Inside a round robot, this deck carries 300 N of upper body, and 64 N m when someone pushes the robot; from its centre, x runs left and y rearward, and angles count from the front to each side. It rests on four M5 posts at 203 mm radius, at 57° and 131°, carries four M6 posts at (±65, -73) and (±116, 84), and is passed by a 76 mm lidar at (0, -140), 24 mm cable tubes at (±122, 0) and 20 mm pipes at (-80, -46) and (-100.3, 107.5). Below hang a lidar cradle (M4, 116 x 56 about the lidar), a computer (M3, 126 x 44 about the centre), a converter (M3, 86 x 50 about (56, 130)) and, by flush M4 screws from above at 208 mm radius and 34°, 72°, 112° and 160°, covers whose inner face lies at 218 mm; it should weigh over 5 kg, as ballast, and 1,000 are made a year.

Ballast is wanted, so the deck is S235 steel: a 5 mm disc of 217 mm radius weighs 5.5 kg after its holes, where aluminium would give under 2 kg.

The upper posts stand inboard of the lower ones, by up to 105 mm sideways. The push puts about 204 N on each post of a pair (64 N m / 157 mm / 2), and the weight adds 75 N. That is 280 N × 105 mm = 29 N m, which even a strip 100 mm wide takes at about 70 MPa.

The plate is laser-cut, then drilled, countersunk and tapped in a jig, and powder-coated. Computer, converter and cradle screw straight into tapped holes, so no nuts are needed on the top face. The eight cover screws are countersunk to 9 mm and lie flush. The lidar gets an 80 mm hole, the pipes 21 mm, and the cable tubes 24.3 mm.

The model, in FreeCAD:

```python
"""Scanner deck."""

import math
import FreeCAD as App
import Part
from FreeCAD import Vector


def around(r, azimuth):
    return r * math.sin(math.radians(azimuth)), -r * math.cos(math.radians(azimuth))


def both(*spots):
    """Each spot, and its twin on the robot's right."""
    return [(side * x, *rest) for x, *rest in spots for side in (1, -1)]


def grid(dx, dy, x=0, y=0):
    return [(x + i * dx / 2, y + j * dy / 2) for i in (-1, 1) for j in (-1, 1)]


CLEAR = {3: 3.4, 3.5: 3.9, 4: 4.5, 5: 5.5, 6: 6.6, 8: 9}  # clearance holes
SEAM = 0.3
DECK_T = 5
SCANNER_DECK_R = 217
POSTS = both(around(203, 57), around(203, 131))
SLOT_POSTS = both((65, -73), (116, 84))
SPIGOT_D = 24
CABLE_TUBES = both((122, 0))
SPILL_R, SPILL_AZIMUTH = 147, -137
PIPES = [(-80, -46), around(SPILL_R, SPILL_AZIMUTH)]
PIPE_HOLE = 21
LIDAR_Y = -140
LIDAR_HOLE_D = 80
CRADLE_SCREWS = (116, 56)
COMPUTER_SCREWS = (126, 44)
CONVERTER_AT = (56, 130)
CONVERTER_SCREWS = (86, 50)
SHELL_BOSS_R = 208
FRONT_BOSSES, SIDE_BOSSES = both(around(SHELL_BOSS_R, 34)), [around(SHELL_BOSS_R, a) for a in (72, 112, 160)]
SHELL_SCREWS = FRONT_BOSSES + both(*SIDE_BOSSES)


def draw_holes(spots, d):
    return [Part.makeCylinder(d / 2, DECK_T + 2, Vector(x, y, -1)) for x, y in spots]


CRADLE_SPOTS, COMPUTER_SPOTS, CONVERTER_SPOTS = grid(*CRADLE_SCREWS, 0, LIDAR_Y), grid(*COMPUTER_SCREWS), grid(*CONVERTER_SCREWS, *CONVERTER_AT)
SCANNER_TAPPED = {4: CRADLE_SPOTS, 3: COMPUTER_SPOTS + CONVERTER_SPOTS}
SUNK_D = 9  # countersink for ISO 10642 M4

holes = draw_holes([(0, LIDAR_Y)], LIDAR_HOLE_D)
holes += draw_holes(POSTS, CLEAR[5])
holes += draw_holes(SLOT_POSTS, CLEAR[6])
holes += draw_holes(CABLE_TUBES, SPIGOT_D + SEAM)
holes += draw_holes(PIPES, PIPE_HOLE)
for d, spots in SCANNER_TAPPED.items():
    holes += draw_holes(spots, d)
holes += draw_holes(SHELL_SCREWS, CLEAR[4])

# a 90 degree countersink is as deep as its radius
sinks = [Part.makeCone(0, SUNK_D / 2, SUNK_D / 2, Vector(x, y, DECK_T - SUNK_D / 2)) for x, y in SHELL_SCREWS]

deck = Part.makeCylinder(SCANNER_DECK_R, DECK_T)
deck = deck.cut(holes)
deck = deck.cut(sinks)

result = deck
Part.show(result)
```
